A feed gantry rolls through a laying house on four of these, 600 a year. Sizes are from the axle's centre and the rail's mid-plane.

- Rail: flat-topped, 30 mm wide, its top 75 mm below the axle. Its gauge wanders by a few millimetres and the leg above is springy, so the wheel alone must stay on the rail, both ways.
- Axle: 25 mm, with a key 8 mm wide and 50 mm long that stands 3 mm proud.
- The wheel is located between two bearing inner rings, 85.4 mm apart.
- Carriage walls stand 60 mm apart from 36.5 mm above the axle upward, with a roof at 116.5 mm.
- Load 2.3 kN; drive torque 34 N m; 25 r/min in both directions.
- At one of the four, a 12 mm inductive sensor looks at the wheel 45 mm from the axle, its face 9 mm from the mid-plane. It needs a pulse at least once a second.

A dished wheel with flanges and a long hub is mostly shape, so it is sand cast in iron, and only the tread, flanges, hub and bore are turned.

The tread is 150 mm across and 36 mm wide, which gives the rail 3 mm a side. A flange on each side, 11 mm high and flared by 2 mm, keeps the wheel on whichever way the gauge strays. The rim is 52 mm wide, 4 mm clear of each carriage wall.

The hub is 85.4 mm long to fill the space between the bearings, and 45 mm in diameter outside the rim, so it passes below the walls. Over the keyway 6.7 mm of iron remains.

The web is 14 mm thick, which puts its face 2 mm from the sensor. Six 16 mm holes on a 45 mm radius give a pulse every 60 / (25 x 6) = 0.4 s. The hollows have 5 degrees of draft and 5 mm fillets, so they draw cleanly. A groove between two flanges would lock in the sand, so the rim is cast plain, with its turning allowance over 172 mm, and the tread is turned 11 mm deep into it. The web's holes are straight and are drilled; the keyway is broached.

The model, in CadQuery:

```python
"""Road wheel."""

from math import radians, tan
import cadquery as cq

LEAD_IN = 1  # chamfer on the bore, the hub's ends and the flanges
CHORD_TUBE = (40, 60, 2)
CHORD_H = CHORD_TUBE[1]
INSERT_SHORT = 14.3
SHAFT_D = 25
KEY_W = 8
KEY_TOP = 15.8
TREAD_D = 150
TREAD_W = 36
WHEEL_FLANGE_D, FLANGE_FLARE, WHEEL_W, WHEEL_HUB_D = 172, 2, 52, 45
WHEEL_WEB, WHEEL_RIM_D, WHEEL_BOSS_D = 14, 126, 54
WHEEL_DRAFT, WHEEL_FILLET = 5, 5
WEB_HOLES, WEB_HOLE_D, WEB_HOLE_R = 6, 16, 45  # at the wheel with the sensor, one passes it every 0.4 s
CHANNEL_GAUGE = 27
AXLE_BLOCK_X = CHORD_H / 2 + CHANNEL_GAUGE
WHEEL_HUB_L = 2 * (AXLE_BLOCK_X - INSERT_SHORT)


def both_sides(half):
    """The points of a right half, followed by those of its mirror image."""
    return [*half, *((-u, v) for u, v in reversed(half))]


def wheel_dishes():
    """The cast hollows on both sides of the web."""
    floor, mouth = WHEEL_WEB / 2, WHEEL_HUB_L / 2 + WHEEL_FILLET
    narrow, wide = ((x - WHEEL_W / 2) * tan(radians(WHEEL_DRAFT)) for x in (floor, mouth))
    points = [
        (floor, WHEEL_BOSS_D / 2 - narrow),
        (mouth, WHEEL_BOSS_D / 2 - wide),
        (mouth, WHEEL_RIM_D / 2 + wide),
        (floor, WHEEL_RIM_D / 2 + narrow),
    ]
    profile = cq.Sketch().polygon([*points, points[0]]).vertices("<X").fillet(WHEEL_FILLET).reset()
    dish = cq.Workplane("XY").placeSketch(profile).revolve(360, (0, 0, 0), (1, 0, 0))
    return dish, dish.mirror("YZ")


def wheel_rim():
    """From the rim's face over the flange to the edge of the tread."""
    face, top = WHEEL_W / 2, WHEEL_FLANGE_D / 2
    return [(face, top - LEAD_IN), (face - LEAD_IN, top), (TREAD_W / 2 + FLANGE_FLARE, top), (TREAD_W / 2, TREAD_D / 2)]


hub = WHEEL_HUB_L / 2
half = [
    (hub - LEAD_IN, SHAFT_D / 2),
    (hub, SHAFT_D / 2 + LEAD_IN),
    (hub, WHEEL_HUB_D / 2 - LEAD_IN),
    (hub - LEAD_IN, WHEEL_HUB_D / 2),
    (WHEEL_W / 2, WHEEL_HUB_D / 2),
    *wheel_rim(),
]
wheel = cq.Workplane("XY").polyline(both_sides(half)).close().revolve(360, (0, 0, 0), (1, 0, 0))
for dish in wheel_dishes():
    wheel = wheel.cut(dish)

keyway = cq.Workplane("XY").box(2 * WHEEL_HUB_L, KEY_W, KEY_TOP, centered=(True, True, False))
web_holes = (
    cq.Workplane("YZ")
    .polarArray(WEB_HOLE_R, 0, 360, WEB_HOLES)
    .circle(WEB_HOLE_D / 2)
    .extrude(WHEEL_WEB, both=True)
)

result = wheel.cut(keyway).cut(web_holes)
```
